Needed: 1,200 a year of the support that holds an encoder's circuit board over a code disc at the back of a motor. Heights are from the metal face it stands on; angles are seen from above.

- Centring: a metal pilot, 25.8 mm across and 1 mm high.
- Fixing points: M2 threads on a 15.8 mm radius at 45° and 225°, shared with the board.
- Board: 28.4 mm round, with a slotted ear 5.4 mm wide over each fixing point and an 11 mm wide tab over the read head; underside at 11 mm. It must stay centred while turned 6° each way. The ears and their blends then sweep the rim from 19.5° to 70.5° and from 199.5° to 250.5°.
- Disc: 25 mm across, spinning at 6.5 to 7 mm height.
- Read head: hangs from the board at 180°, 11 mm wide, from 8.3 to 15.4 mm radius, down to 3 mm height; it turns with the board.
- A hex key must reach the disc's hub from outside at 80°, 4 mm up.
- Room: 32 mm square. Leads at 135° and a screw head at 315° come within 14.35 mm of the axis.
- Temperature: up to 118 °C.

The shape is a ring with windows, bosses and guides, all of which one moulding gives at once. PPS-GF40 stays stiff at 118 °C.

The ring is 28.4 mm outside and 26 mm inside at its foot, so it passes the leads and clears the spinning disc. Bore and outside both narrow upward by 0.6°, which keeps the wall at 1.2 mm and frees core and cavity.

Three small ribs in the bore press 0.04 mm each on the pilot. They centre the part without a tight moulded diameter.

Three cradles rise 1.8 mm past the board's seat and guide its rim with 0.06 mm of play, so it turns about the shaft's axis. The head's window is 15.2 mm wide at the top, enough for an 11 mm head swung 6° either way. A 6.4 mm arch in the foot lets the key in. The two screw bosses run the full 11 mm, so the screws clamp the board on solid columns.

The model, in CadQuery:

```python
"""Encoder base. A ring round the code disc, with two screw bosses, windows for the read head and the key, and three cradles round the board."""

import math
import cadquery as cq

LEAD_IN = 0.3
BASE_PILOT_D = 25.8
BASE_SCREW_RADIUS = 15.8
BASE_SCREW_ANGLE = 45
BASE_HIGH, BASE_BORE, BASE_D, BASE_DRAFT, BASE_BLEND = 11, 26, 28.4, 0.6, 0.8
BASE_BOSS_D, BASE_HOLE, WINDOW_WIDE, WINDOW_SILL, WINDOW_DRAFT = 5.2, 2.6, 15.2, 2, 3
CRUSH_RIB_R, CRUSH_RIB_ANGLE, CRUSH_RIB_PRESS = 0.6, 60, 0.08  # three ribs centre the base on its pilot
CRADLES = ((0, 40), (120, 10), (256, 10))  # middle and arc of the three guides in which the board turns
CRADLE_D, CRADLE_LAND, CRADLE_HIGH, CRADLE_PLAY, CRADLE_BLEND = 30.6, 1.2, 1.8, 0.06, 0.5
KEY_WINDOW_WIDE, KEY_WINDOW_HIGH = 6.4, 5.8
BOARD_D = 28.4
HALL_ANGLES = (140, 200, 260)
KEY_ANGLE = HALL_ANGLES[2] - 180


def polar(radius, angle):
    return radius * math.cos(math.radians(angle)), radius * math.sin(math.radians(angle))


def half_section(*points):
    """A turned piece's half section through points (radius, z)."""
    return cq.Workplane("XZ").polyline(points).close()


def sector(inner, outer, middle, arc):
    start, end = middle - arc / 2, middle + arc / 2
    return (
        cq.Workplane("XY")
        .moveTo(*polar(outer, start))
        .threePointArc(polar(outer, middle), polar(outer, end))
        .lineTo(*polar(inner, end))
        .threePointArc(polar(inner, middle), polar(inner, start))
        .close()
    )


def drafted(diameter, high):
    """A round moulded face that narrows upward from z = 0."""
    return cq.Workplane("XY").circle(diameter / 2).extrude(high, taper=BASE_DRAFT)


def base_bore():
    outline = (
        cq.Sketch()
        .circle(BASE_BORE / 2)
        .parray((BASE_PILOT_D - CRUSH_RIB_PRESS) / 2 + CRUSH_RIB_R, CRUSH_RIB_ANGLE, 360, 3)
        .circle(CRUSH_RIB_R, mode="s")
        .reset()
    )
    return cq.Workplane("XY").placeSketch(outline).extrude(BASE_HIGH, taper=BASE_DRAFT)


def key_window():
    """The way of the set screw's key through the base's foot."""
    half = KEY_WINDOW_WIDE / 2
    half_top = half - KEY_WINDOW_HIGH * math.tan(math.radians(WINDOW_DRAFT))
    return (
        cq.Workplane("YZ")
        .polyline([(-half, 0), (half, 0), (half_top, KEY_WINDOW_HIGH), (-half_top, KEY_WINDOW_HIGH)])
        .close()
        .extrude(BASE_D)
        .edges("|X and >Z")
        .fillet(BASE_BLEND)
        .rotate((0, 0, 0), (0, 0, 1), KEY_ANGLE)
    )


foot = (
    cq.Sketch()
    .circle(BASE_D / 2)
    .parray(BASE_SCREW_RADIUS, BASE_SCREW_ANGLE, 360, 2)
    .circle(BASE_BOSS_D / 2)
    .reset()
    .clean()
    .vertices()
    .filter(lambda v: abs(math.hypot(v.X, v.Y) - BASE_D / 2) < 1e-3 and abs(v.Y) > 1)
    .fillet(BASE_BLEND)
    .reset()
)
base = cq.Workplane("XY").placeSketch(foot).extrude(BASE_HIGH, taper=BASE_DRAFT)

for middle, arc in CRADLES:
    cradle = sector(BASE_BORE / 2 - 1, CRADLE_D / 2, middle, arc)
    base = base.union(cradle.extrude(BASE_HIGH + CRADLE_HIGH, taper=BASE_DRAFT))
roots = [polar(BASE_D / 2, middle + side * arc / 2) for middle, arc in CRADLES for side in (1, -1)]
root_edges = [base.edges(cq.selectors.NearestToPointSelector((x, y, BASE_HIGH / 2))).val() for x, y in roots]
base = base.newObject(root_edges).fillet(CRADLE_BLEND)

guide, top = (BOARD_D + CRADLE_PLAY) / 2, BASE_HIGH + CRADLE_HIGH
base = base.cut(
    half_section(
        (0, BASE_HIGH),
        (guide, BASE_HIGH),
        (guide + CRADLE_LAND * math.tan(math.radians(BASE_DRAFT)), BASE_HIGH + CRADLE_LAND),
        (guide + LEAD_IN, top),
        (0, top),
    ).revolve(360, (0, 0, 0), (0, 1, 0))
)

for angle in (BASE_SCREW_ANGLE, BASE_SCREW_ANGLE + 180):
    base = base.cut(drafted(BASE_HOLE, BASE_HIGH).translate((*polar(BASE_SCREW_RADIUS, angle), 0)))
base = base.cut(base_bore()).cut(key_window())

half = WINDOW_WIDE / 2
half_sill = half - (BASE_HIGH - WINDOW_SILL) * math.tan(math.radians(WINDOW_DRAFT))
window = (
    cq.Workplane("YZ")
    .polyline([(-half_sill, WINDOW_SILL), (half_sill, WINDOW_SILL), (half, BASE_HIGH), (-half, BASE_HIGH)])
    .close()
    .extrude(-BASE_D)
    .edges("|X and <Z")
    .fillet(BASE_BLEND)
)
base = base.cut(window)

result = base
```
